- Closes the underside of a drone's motor pod, carries the speed controller and lets cooling air in.
- Datum: the rotor axis; the arm lies towards -x.
- The pod is 75 mm across outside and 71 mm inside. Three M3 threads on a 32.5 mm radius at 0°, 120° and 240°.
- Speed controller: a round heat plate 54 mm across, 62 g, with M3 threads at y ±20 on the centre line.
- Air leaves above through 760 mm² of openings; the inlet shouldn't throttle it. Water that gets in must run out here.
- Some pods carry a marker lamp with a 5 mm push-in stem, on the arm's side and outside the controller.
- Mud, spray, vibration.
- 1,200 a year, all alike.

It is a flat disc with holes, so I laser-cut it from 1.52 mm 6061-T6 and anodise it. Metal also takes heat from the controller's plate into the air stream.

The disc is 73 mm, 1 mm inside the pod's edge all round. The controller fills the middle out to radius 27 mm, so air has to enter in the ring outside it. Six curved slots, 7 mm wide on a 31 mm radius, start 0.5 mm beyond the controller. Each has about 129 mm², 776 mm² in all, just over the outlet's 760. They also drain the pod at its lowest face.

The slots are centred on 30°, 90° and so on, which leaves 12 mm of metal between neighbours. The three pod screws go through three of these bridges, and the 5 mm lamp hole through the one at the arm. It is cut in every floor, so there is one part to stock. Screw holes are 3.4 mm.

CAD program (OpenSCAD, mm):

```openscad
// Pod floor.

$fn = 192;
eps = 0.01;

SHEET = 1.52;
CLEAR_3 = 3.4;
POD_BOSS_R = 32.5;
// six inlets, 780 mm2 in all, cool controller and motor and drain the pod
FLOOR_D = 73;
INLET_R = 31;
INLET_W = 7;
INLET_ARC = 24;
ESC_SCREW_Y = 20;
LAMP_X = -31;
LAMP_HOLE = 5;

function polar(r, degrees) = r * [cos(degrees), sin(degrees)];

function ring_of(r, count, start = 0) =
    [for (k = [0 : count - 1]) polar(r, start + 360 / count * k)];

POD_BOSSES = ring_of(POD_BOSS_R, 3);

// slot of width w along an arc of radius r, centred on +x, with round ends
module slot_arc(r, arc, w) {
    a = arc / 2;
    side = 24;
    end = 48;
    polygon(concat(
        [for (i = [0 : side]) polar(r + w / 2, -a + arc * i / side)],
        [for (i = [1 : end - 1]) polar(r, a) + polar(w / 2, a + 180 * i / end)],
        [for (i = [0 : side]) polar(r - w / 2, a - arc * i / side)],
        [for (i = [1 : end - 1]) polar(r, -a) + polar(w / 2, 180 - a + 180 * i / end)]
    ));
}

module floor_plate() {
    difference() {
        cylinder(d = FLOOR_D, h = SHEET);

        translate([0, 0, -eps])
            linear_extrude(SHEET + 2 * eps) {
                for (k = [0 : 5])
                    rotate(30 + 60 * k)
                        slot_arc(INLET_R, INLET_ARC, INLET_W);

                for (p = concat(POD_BOSSES, [[0, ESC_SCREW_Y], [0, -ESC_SCREW_Y]]))
                    translate(p)
                        circle(d = CLEAR_3);

                translate([LAMP_X, 0])  // takes a lamp
                    circle(d = LAMP_HOLE);
            }
    }
}

floor_plate();
```
